- Holds a glass bioreactor vessel by its flange and takes the pull of the lid. Heights are from the flange's underside, radii from the vessel's axis.
- Vessel: 170 mm body, 200 mm flange; the fillet under the flange reaches 182 mm across. It is lowered in from above and lies on a 2 mm silicone cushion.
- Four studs at 110 mm radius, at 0°, 90°, 180° and 270°: M6 ends 11 mm long, pointing down. Their 8 mm high collars stand on this part and must stop the lid at +12 mm.
- Three legs at 110 mm radius, at 45°, 165° and 285°: M8 ends 11 mm long, pointing up.
- Load: 0.5 bar under the lid pulls with 1,300 N, or 325 N a stud.
- Steam at 121 °C in a chamber 300 mm across; wet benches.
- 150 a year.

The glass must be held firmly without touching steel, so the ring gives it a recess for the cushion.

It is turned from a 304 ring blank, then drilled and tapped.

- **Bore, 183 mm:** it lies just outside the 182 mm fillet, so the flat of the flange carries the load.
- **Recess, 203 mm wide and 6 mm deep:** the cushion fills 2 mm. The other 4 mm stand round the flange. Bare glass could slide 1.5 mm there and touch the steel, so the cushion's designer is asked for a silicone band as well, 190 mm in bore, 1 mm thick and 4 mm high. It is stretched round the flange's edge, level with the underside, before the vessel goes in; it leaves 0.5 mm of play. The recess's depth also puts the top face at +4 mm, where the 8 mm collars stop the lid at +12 mm.
- **Thickness, 12 mm:** it takes the 11 mm thread ends, and none comes out at the far side. Under the cushion 6 mm remain. There 1,300 N on 638 mm of circumference, at a lever of 6 mm, gives about 2 MPa.
- **Outside, 236 mm:** this leaves 4 mm of metal beyond the M8 threads and fits the chamber.

CAD program (CadQuery, mm):

```python
"""Clamp ring. z = 0 is its underside, 8 mm below the underside of the vessel's flange."""

import cadquery as cq

PLATE_D, BOLT_R = 236, 110
CLAMP_T = 12
CLAMP_BORE = 183
SEAT_D = 203  # 200 mm flange, with a 1 mm silicone band and 0.5 mm of play all round
SEAT_Z = 6
LEG_THREAD = 8
LEG_START = 45
STUD_D = 6

clamp = (
    cq.Workplane("XY")
    .circle(PLATE_D / 2)
    .extrude(CLAMP_T)
    .faces(">Z")
    .workplane()
    .cboreHole(CLAMP_BORE, SEAT_D, CLAMP_T - SEAT_Z)
)

# Rim of the seat, both ends of the bore, then the outside
clamp = clamp.faces(">Z").edges(cq.selectors.RadiusNthSelector(0)).chamfer(0.5)
clamp = clamp.edges(cq.selectors.RadiusNthSelector(0)).chamfer(0.5)
clamp = clamp.edges(cq.selectors.RadiusNthSelector(-1)).chamfer(1)

clamp = (
    clamp.faces(">Z")
    .workplane()
    .polarArray(BOLT_R, LEG_START, 360, 3)
    .hole(LEG_THREAD)
    .faces(">Z")
    .workplane()
    .polarArray(BOLT_R, -90, 360, 4)
    .hole(STUD_D)
)

result = clamp
```
